Needed 600 times a year, this nut clamps an aluminium piston to a rod with 7,500 N and carries the ring magnet, 14 × 19 × 5 mm, that works switches outside the cylinder. From the piston's back face rearward, the rod's plain 7.96 mm seat ends at 0.5 mm, its M8 × 1 thread runs from 2 to 9.7 mm, and at 9 mm the returning piston must stop on the cover, a face 18.9 mm across with a 12 mm recess, under 1,400 N. Everything runs in a 20 mm bore full of oil, and oil must get behind the piston again to start the next stroke. The O-ring that seals the piston to the rod lies in a seat 9.55 mm across, open at the piston's back face, and the nut must close it.

A magnetic nut would short the magnet's field, and the thread and stop need strength, so it is turned from stainless 303.

The 13.9 mm hub is 5.2 mm long and the magnet 5 mm, so the hub alone presses on the piston. The brittle magnet is glued on, 0.2 mm clear of the piston, and carries no clamping force. The first 1 mm of the bore is opened to 8.05 mm, to pass over the end of the rod's plain seat; that is still narrow enough for the hub's face to close the O-ring's seat.

The flange behind the magnet is 19 mm across, 0.5 mm clear of the bore all round, and has two flats for a 17 mm spanner. Its back lies 9 mm from the piston and is the stop. A slot 3 mm wide and 0.5 mm deep across it lets oil out of the cover's recess to the rest of the piston.

The part in OpenSCAD (millimetres):

```openscad
// Piston nut. Clamps the piston to the rod's shoulder and carries the magnet on its hub; fitted with thread lock.

$fn = 96;

BORE = 20;
M8F = [8, 1, 7];
EDGE = 0.3;
LEAD_IN = 0.5;
// across the stop face, so that the oil reaches the whole piston there
OIL_SLOT_W = 3;
OIL_SLOT_DEPTH = 0.5;
PISTON_NUT_D = 19;
PISTON_NUT_L = 9;
PISTON_NUT_AF = 17;
HUB_D = 13.9;
// passes over the end of the rod's plain seat
HUB_BORE = 8.05;
HUB_BORE_L = 1;
HUB_L = 5.2;

eps = 0.01;

// A round piece about X, from the (x, diameter) corners of its half section.
module turned(steps) {
    rotate([0, 90, 0])
        rotate_extrude()
            polygon([for (s = steps) [s[1] / 2, s[0]]]);
}

difference() {
    intersection() {
        turned([
            [HUB_BORE_L, M8F[0]],
            [HUB_BORE_L, HUB_BORE],
            [0, HUB_BORE],
            [0, HUB_D - 2 * EDGE],
            [EDGE, HUB_D],
            [HUB_L, HUB_D],
            [HUB_L, PISTON_NUT_D],
            [PISTON_NUT_L - LEAD_IN, PISTON_NUT_D],
            [PISTON_NUT_L, PISTON_NUT_D - 2 * LEAD_IN],
            [PISTON_NUT_L, M8F[0]]
        ]);

        // spanner flats
        translate([-1, -PISTON_NUT_AF / 2, -PISTON_NUT_D])
            cube([PISTON_NUT_L + 2, PISTON_NUT_AF, 2 * PISTON_NUT_D]);
    }

    // oil slot
    translate([PISTON_NUT_L - OIL_SLOT_DEPTH, -OIL_SLOT_W / 2, -BORE / 2])
        cube([OIL_SLOT_DEPTH + eps, OIL_SLOT_W, BORE]);
}
```
